A toy robot shuffles forward on rollers that must not roll back. Design the catch; there are two per toy, 200,000 a year.

Its pivot is the datum. The roller's axis lies 6.5 mm ahead and 5 mm below. Beside the tyre, from 4.5 to 1.5 mm left of the middle plane as seen from the toy's front, the roller has an acetal ratchet with 10 teeth, 4 mm radius at the tips and 3.1 mm at the roots. Between ratchet and tyre stands a flange of 4.3 mm radius. The roller can shift 0.2 mm to either side. Two ribs, 9.65 mm apart at the pivot, hold it in cradles 2.1 mm wide that run right through them, to 6.8 mm from the middle plane. The cradles are open at the top until the shoe's upper closes them, 1.05 mm above the pivot's axis. A stop in the shoe hangs 3.1 mm above the pivot's height, 5.5 mm ahead.

The catch must drop by itself each time a tooth has passed, in a shoe that stays level. The toy weighs about 3 N, and its 10 mm rubber tyre may grip with nearly all of that.

With so little room, gravity is the simplest spring. The blade reaches 6.35 mm forward and is 3.6 mm high at its end, which puts its own weight well forward. With hub and journals the part balances 1.0 mm ahead of the pivot. Friction of 0.3 on journals of 1 mm radius takes about three tenths of that, so the blade drops. It is 2.2 mm wide, inside the ratchet's 3 mm, and lies 0.6 mm from the flange, because the catch and the roller can shift about 0.5 mm apart. A blade 2.5 mm wide would leave only 0.3 mm. After the toy has been upturned, it could come down on the flange and catch nothing.

When the roller turns back, a tooth's corner pushes the blade's end toward the pivot along a line about 1 mm below it. That pulls the blade further in, so it can't jump out. The journals are then pressed upward, and the shoe's upper holds them down. If the tyre grips with 3 N, the tooth pushes with 3 × 5/4, about 4 N, and the blade takes this as a strut.

The journals are moulded on, 2 mm across and 14 mm over their ends, and a 3.4 mm hub between the ribs keeps the blade in line. PA6 suits the acetal ratchet. The journals must run dry: grease would hold so light a part up.

The part in CadQuery (millimetres):

```python
"""Pawl. Falls into the ratchet by its weight, so the shoe rolls forward only.
Drawn about its pivot: x points back, y up and z to the right as seen from the toy's front. Constants ending in _Y and _Z are places in the toy, back and up"""

import cadquery as cq

LEG_WIDE = 9
PIN_D = 2
ANKLE_PIN_L = 14
ROLLER_Y = -17
ROLLER_Z = 5
RATCHET_ROOT = 3.1
ROLLER_HALF = LEG_WIDE / 2
RATCHET_WIDE = 3
PAWL_Y = ROLLER_Y + 6.5
PAWL_Z = 10

tip = (ROLLER_Y - PAWL_Y + 0.15, ROLLER_Z - PAWL_Z + RATCHET_ROOT + 0.06)
start, end = 0.2 - ROLLER_HALF, RATCHET_WIDE - ROLLER_HALF - 0.6  # clears the roller's flange when both have shifted
pawl = (
    cq.Workplane("XY", origin=(0, 0, start))
    .polyline([tip, (0, -0.9), (0, 1.5), (tip[0], tip[1] + 3.6)])
    .close()
    .extrude(end - start)
    .edges("|Z and >Y")
    .fillet(0.4)
)
hub = cq.Workplane("XY").circle(3.4 / 2).extrude(ROLLER_HALF, both=True)
pin = cq.Workplane("XY").circle(PIN_D / 2).extrude(ANKLE_PIN_L / 2, both=True)

result = pawl.union(hub).union(pin)
```
